Design the part that holds a heat sink down on a bare processor die. Sizes are in mm from a point on the board's top face under the die's centre, with z upward.

- The sink has a groove along x, from x -17.75 to 17.75. It is 1.7 wide, with a round floor at z 4.8. Fins on both sides rise to z 12.9.
- Two fixed wire loops stand at (26.2, 18) and (-26.2, -18). Each is an arch of 0.8 wire across x, with legs 5.08 apart and its underside at z 6.8. Their bases reach z 2.5.
- Total force on the sink: 20 to 50 N, centred on the die.
- It must go on and come off by hand without moving the sink, and must not slip out by itself.
- Ceiling: z 14.47.
- Surroundings: warm server air, up to 110 °C at the sink.
- 100,000 a year.

The loops lie on a diagonal, so a Z-shaped wire reaches both and presses evenly about the centre. It is 1.4 mm stainless 301 spring wire, bent on a CNC former with a 2.1 mm centre-line radius throughout.

The middle run is 44 mm long, which leaves room to slide it 3 mm along the groove. That draws a hook's tip only just clear of its loop for fitting and removal, so it needs a trial fit. The arms leave in opposite directions beyond the sink's ends. Each dips at 35° under its loop and turns up at 60°, and the upturned tip stops it slipping out.

The shape is drawn as fitted; the arms are formed 20° higher. Fitting twists the middle run and gives an estimated 12 to 16 N at each hook, 24 to 32 N in all, to be tested. Stiffness goes with the fourth power of diameter, so 1.2 mm wire would give only 13 to 17 N.

The part in OpenSCAD (millimetres):

```openscad
// Spring clip, as fitted. The origin is over the die's centre, on the middle run's centre line: 5.5 above the board's top face.

$fn = 96;

DIE_TOP = 2.3;
PAD_GAP = 0.1;
GROOVE_FLOOR = 2.4;
SINK_Z = DIE_TOP + PAD_GAP;
WIRE = 1.4;
WIRE_R = 2.1;
WIRE_Z = SINK_Z + GROOVE_FLOOR + WIRE / 2;
ARM_X = 22;
ARM_KINK = 6;  // the clip slides 3 along its groove, which draws a hook's tip out of its loop
HOOK_DIP = 35;
HOOK_RISE = 60;
HOOK_TIP = 2.6;
ANCHOR_SPAN = 63.5;
ANCHOR_Y = 18;
ANCHOR_X = sqrt(pow(ANCHOR_SPAN / 2, 2) - pow(ANCHOR_Y, 2));
LOOP_D = 0.8;
LOOP_TOP = 7.2;

// Corners of the wire's middle line, tip to tip; each hook is lowest under its anchor's loop.
function clip_corners() =
    let (
        reach = WIRE_R / cos((HOOK_DIP + HOOK_RISE) / 2),
        lean = (HOOK_RISE - HOOK_DIP) / 2,
        centre = LOOP_TOP - (LOOP_D + WIRE) / 2 + WIRE_R - WIRE_Z,
        x = ANCHOR_X + reach * sin(lean),
        z = centre - reach * cos(lean),
        half = [
            [ARM_X, 0, 0],
            [ARM_X, ARM_KINK, 0],
            [ARM_X, ANCHOR_Y, z + (x - ARM_X) * tan(HOOK_DIP)],
            [x, ANCHOR_Y, z],
            [x + HOOK_TIP * cos(HOOK_RISE), ANCHOR_Y, z + HOOK_TIP * sin(HOOK_RISE)]
        ]
    )
    concat([for (i = [len(half) - 1 : -1 : 0]) [-half[i][0], -half[i][1], half[i][2]]], half);

function unit(v) = v / norm(v);

// Vector v turned about a unit axis.
function turn(v, axis, angle) =
    v * cos(angle) + cross(axis, v) * sin(angle) + axis * (axis * v) * (1 - cos(angle));

// Stations [point, direction, side] of an arc at each inner corner from i on, then of the end point.
function bends(points, radius, side, i = 1) =
    let (d1 = unit(points[i] - points[i - 1]))
    i == len(points) - 1 ? [[points[i], d1, side]] :
    let (
        d2 = unit(points[i + 1] - points[i]),
        normal = cross(d1, d2),
        axis = unit(normal),
        angle = atan2(norm(normal), d1 * d2),
        setback = radius * tan(angle / 2),
        arc_start = points[i] - d1 * setback,
        centre = arc_start + cross(axis, d1) * radius,
        steps = ceil(angle * $fn / 360),
        arc = [
            for (s = [0 : steps])
                let (a = angle * s / steps)
                [centre + turn(arc_start - centre, axis, a), turn(d1, axis, a), turn(side, axis, a)]
        ]
    )
    concat(arc, bends(points, radius, arc[steps][2], i + 1));

// Path through the points, with an arc of the given radius at each inner corner.
// side is a unit vector square to the first run.
function rounded_path(points, radius, side) =
    concat([[points[0], unit(points[1] - points[0]), side]], bends(points, radius, side));

// Round wire of radius r along a path of stations.
module sweep_circle(path, r) {
    n = $fn;
    last = len(path) - 1;
    polyhedron(
        points = [
            for (p = path, k = [0 : n - 1])
                let (a = 360 * k / n)
                p[0] + r * (p[2] * cos(a) + cross(p[1], p[2]) * sin(a))
        ],
        faces = concat(
            [[for (k = [0 : n - 1]) k]],
            [
                for (j = [0 : last - 1], k = [0 : n - 1])
                    let (m = (k + 1) % n)
                    [j * n + k, (j + 1) * n + k, (j + 1) * n + m, j * n + m]
            ],
            [[for (k = [n - 1 : -1 : 0]) last * n + k]]
        ),
        convexity = 6
    );
}

corners = clip_corners();
path = rounded_path(corners, WIRE_R, [0, 1, 0]);

sweep_circle(path, WIRE / 2);
```
